Two of these levers close a riveter. Datum: the pivot, which lies 19.5 mm off the tool's axis. Closed, the lever leaves it at 11 degrees outward; it opens a further 53 degrees.
- Pivot: a 5.97 mm screw shank in a fork at least 16.6 mm wide, whose front wall is 10.7 mm ahead of the pivot.
- Link pin: a 6 x 16 mm dowel, 11 mm behind the pivot, fixed in the lever. It carries two 3 mm links, side by side on the middle plane, 11 mm wide with round ends. They leave inward, at 25 degrees to the lever when closed and 92 when open.
- Closing stop: a steel flank with a 6.4 mm middle slot meets the inner side, 6.5 mm inside the pivot line, from 35 to 49 mm back.
- Hand: up to 300 N, 210 mm from the pivot. A soft grip covers the last 110 mm. Closed, the rear end's centre may be 55 mm off the tool's axis.
- Stores two nosepieces: M8 x 0.75, 11 mm hexagon heads, reaching 12.4 mm below the head.
- Pivot and link pin carry 6.8 kN each.
- 20,000 a year.

A square tube gives light weight, two walls for the pins and a hollow for links and nosepieces. I take C45, 16 mm with a 3 mm wall, bent, machined, hardened to 34 HRC and powder coated.

Straight, its rear end would lie about 70 mm off the axis. A 7 degree bend of 120 mm radius brings that to 49 mm.

A 6.4 mm slot in the inner wall runs 41 mm back and lets the links swing. At the link pin the hand's moment is 300 x 199 = 60 Nm, about 210 MPa in the section cut by the slot and the pin's hole. The pivot eye sees 6800 / (2 x 3 x 6) = 189 MPa in mean bearing, but much more at its edge, so it is the tighter place and needs a test.

The eye is 6.1 mm to turn on the screw; the dowel's hole is 5.98 mm for a press fit. The front end is rounded to swing in the fork. Two M8 x 0.75 holes in the outer wall hold the nosepieces.

The model, in CadQuery:

```python
"""Handle."""

import math

import cadquery as cq

EYE_D = 6.1  # reamed eye that turns on the pivot screw
CRANK = 11
NOSE_THREAD = 8
SLOT_W = 6.4
ARM_W, ARM_OFFSET, ARM_FRONT, ARM_BEND, ARM_BEND_R = 16, 1.5, 77, 7, 120
ARM_WALL, ARM_CORNER, ARM_NOSE, ARM_REAR, ARM_SLOT, ARM_SLOT_R = 3, 3, 7, 165.5, 41, 2.5
STORES = (52.5, 72.5)
DOWEL_HOLE = 5.98  # press fit of the link pin

bend = math.radians(ARM_BEND)
path = (
    cq.Workplane("XY")
    .moveTo(-ARM_NOSE - 1, ARM_OFFSET)
    .lineTo(ARM_FRONT, ARM_OFFSET)
    .tangentArcPoint((ARM_BEND_R * math.sin(bend), -ARM_BEND_R * (1 - math.cos(bend))))
    .polarLine(ARM_REAR, -ARM_BEND)
    .wire()
)
section = (
    cq.Sketch()
    .rect(ARM_W, ARM_W)
    .vertices()
    .fillet(ARM_CORNER)
    .reset()
    .rect(ARM_W - 2 * ARM_WALL, ARM_W - 2 * ARM_WALL, mode="s")
)
p = (
    cq.Workplane(cq.Plane(origin=(-ARM_NOSE - 1, ARM_OFFSET, 0), xDir=(0, 1, 0), normal=(1, 0, 0)))
    .placeSketch(section)
    .sweep(path)
)

# the end is rounded to swing in the fork
end_r = ARM_W / 2 + 0.5
end = (
    cq.Workplane("XY", origin=(end_r - ARM_NOSE, ARM_OFFSET, 0))
    .moveTo(0, end_r)
    .lineTo(-ARM_W, end_r)
    .lineTo(-ARM_W, -end_r)
    .lineTo(0, -end_r)
    .threePointArc((-end_r, 0), (0, end_r))
    .close()
    .extrude(ARM_W, both=True)
)
p = p.cut(end)

# slot for the links; its lips back the pin holes and meet the closing stop
slot = (
    cq.Workplane("XZ")
    .placeSketch(cq.Sketch().rect(2 * ARM_SLOT, SLOT_W).vertices().fillet(ARM_SLOT_R))
    .extrude(ARM_W)
)
p = p.cut(slot)

p = p.cut(cq.Workplane("XY").circle(EYE_D / 2).extrude(ARM_W, both=True))
p = p.cut(cq.Workplane("XY").center(CRANK, 0).circle(DOWEL_HOLE / 2).extrude(ARM_W, both=True))

# tapped for the spare nosepieces
stores = (
    cq.Workplane("XZ")
    .workplane(offset=-ARM_OFFSET)
    .pushPoints([(x, 0) for x in STORES])
    .circle(NOSE_THREAD / 2)
    .extrude(-ARM_W)
)
p = p.cut(stores)

result = p
```
